Design the outer body of a folding rotor blade for a spraying drone. The rotor turns clockwise seen from above, has two blades and sweeps 1,600 mm.

The blade pivots on an upright axis 58 mm from the shaft, swinging 120 degrees each way to fold. Its pivot bush is 14 mm outside and 14 long. Friction washers, 34 mm across, lie above and below, 15 mm apart. At the blade's height the hub has a round boss about the shaft, 58 mm across.

The body encloses a separate core that gives it a middle: an eye 32 mm across and 6 thick round the bush, then a slim aerofoil of 42% of the blade's thickness, ending 583 mm from the pivot. Small pips on the core reach the blade's surface.

At 1,850 rpm a blade lifts 290 N and pulls outward with about 7 kN. It must not flutter there, even damp. It meets grit, twigs and pesticide. 12,000 a year.

Customers will break blades, so this is a moulding in glass-filled nylon, tough and cheap to replace. It is shot over the core, which leaves skins of about 4 mm where the blade is thickest; the full thickness in one shot would void.

The root is a 40 mm round eye, 15 thick, that fills the space between the washers and can swing. A hollow in the trailing edge, 62 mm across, lets it reach 120 degrees safely on that side too: a plain edge would come to 29.5 mm from the shaft's axis, only about 0.5 mm off the hub's boss, which is too little for a moulding this long. The hollow takes up to 1.5 mm off the edge between 33 and 52 mm out along the blade from the pivot, which leaves about 2 mm to the boss, and it stays at least 5 mm clear of the core. Beside the bush 26 × 15 mm remains, so 7 kN makes about 18 MPa.

The chord grows to 116 mm at 212 mm from the pivot, then narrows to 51 at the tip. Pitch falls from 21 degrees to 9.6, since the tip meets the air faster. Thickness falls from 13.6 mm to 3.6, which keeps mass near the root.

Flutter needs torsional stiffness, so the section is thick, and thickest at a quarter of the chord. By calculation a damp blade is free of flutter up to 2,350 rpm, still to be tested. The tool parts along leading and trailing edges.

CAD program (CadQuery, mm):

```python
"""Blade CW."""

import math
import cadquery as cq

BOTH = (1, -1)
BLADE_R = 58
BLADE_ROOT_T = 15
BLADE_BUSH = 14
ROTOR_D = 1600
CONING = 32
BLADE_SWING = 120
BOSS_HOLLOW = 62  # clears the hub's boss, 58 across, when the blade is folded toward its trailing edge
BLADE_ROWS = [(18.5, -18.5, 13, 0), (23, -30, 13.6, 9), (31, -58, 13.4, 19), (36, -71, 12.8, 21), (37, -72, 12, 20), (36, -68, 11, 18.3), (35, -64, 10, 16.8), (33, -60, 9.2, 15.4),
              (31, -56, 8.4, 14.2), (29, -52, 7.6, 13.1), (27, -48, 6.8, 12.2), (25, -44, 6, 11.4), (23, -40, 5.2, 10.7), (21, -36, 4.4, 10.1), (18, -32, 3.6, 9.6)]
SPAR_FROM, SPAR_TO, SPAR_TAPER, SPAR_SHARE = 0.05, 0.76, 0.5, 0.42  # shares of the chord and of the thickness
SPAR_ROWS, SPAR_PIPS, SPAR_EYE, SPAR_EYE_T, SPAR_FLAT = 12, (1, 4, 7, 10), 32, 6, 15.5


def peg(at, side, d, length, draft):
    """A round boss, d across at its foot, pointing up (1) or down (-1)."""
    tip = d / 2 - length * math.tan(math.radians(draft))
    return cq.Workplane(obj=cq.Solid.makeCone(d / 2, tip, length, cq.Vector(*at), cq.Vector(0, 0, side)))


def station(row):
    """The x of a row."""
    return row / (len(BLADE_ROWS) - 1) * (ROTOR_D / 2 - BLADE_R)


def blade_line(row, face, spar=False):
    """Points (y, z) from leading to trailing edge at a station: on the back (1), the camber line (0) or the face (-1)."""
    lead, trail, thick, pitch = BLADE_ROWS[row]
    span = row / (len(BLADE_ROWS) - 1)
    start, end, share = (SPAR_FROM, SPAR_TO - SPAR_TAPER * span ** 2, SPAR_SHARE) if spar else (0, 1, 1)
    spots = []
    for step in (0, 0.04, 0.12, 0.3, 0.5, 0.75, 1):
        f = start + (end - start) * step
        y = lead + (trail - lead) * f
        camber = 0.16 * (lead - trail) * f * (1 - f) * min(row / 2, 1)
        half = share * (0.6 + (thick / 2 - 0.6) * 3.08 * f ** 0.5 * (1 - f) ** 1.5)
        spots.append((y, y * math.tan(math.radians(pitch)) + camber + face * half + CONING * span ** 1.3))
    return spots


def blade_section(row, spar=False):
    back, face = blade_line(row, 1, spar), blade_line(row, -1, spar)
    return (
        cq.Workplane("YZ", origin=(station(row), 0, 0))
        .spline(back)
        .lineTo(*face[-1])
        .spline(face[::-1])
        .close()
        .val()
    )


def blade_body():
    root = (
        cq.Workplane("XZ")
        .polyline([(0, -BLADE_ROOT_T / 2), (19.9, -BLADE_ROOT_T / 2), (20, 0), (19.9, BLADE_ROOT_T / 2), (0, BLADE_ROOT_T / 2)])
        .close()
        .revolve(360, (0, 0), (0, 1))
    )
    fold = math.radians(BLADE_SWING - 180)
    boss = (  # where the shaft lies at full fold
        cq.Workplane("XY")
        .center(BLADE_R * math.cos(fold), BLADE_R * math.sin(fold))
        .circle(BOSS_HOLLOW / 2)
        .extrude(BLADE_ROOT_T, both=True)
    )
    loft = cq.Solid.makeLoft([blade_section(row) for row in range(len(BLADE_ROWS))])
    return cq.Workplane(obj=loft).union(root).cut(boss)


def spar_body():
    """Its pips centre it in the second mould."""
    spar = cq.Workplane(obj=cq.Solid.makeLoft([blade_section(row, True) for row in range(SPAR_ROWS)]))
    for s in BOTH:
        spar = spar.union(peg((0, 0, 0), s, SPAR_EYE, SPAR_EYE_T / 2, 2))
        for row in SPAR_PIPS:
            spar = spar.union(peg((station(row), *blade_line(row, 0, True)[4]), s, 4, 9, 3))
    beyond_flat = cq.Workplane("XY").box(10, 50, 50).translate((-SPAR_FLAT - 5, 0, 0))
    return spar.cut(beyond_flat)


bush = cq.Workplane("XY").circle(BLADE_BUSH / 2).extrude(BLADE_ROOT_T, both=True)
part = blade_body().cut(spar_body()).cut(bush)

result = part.mirror("XZ")
```
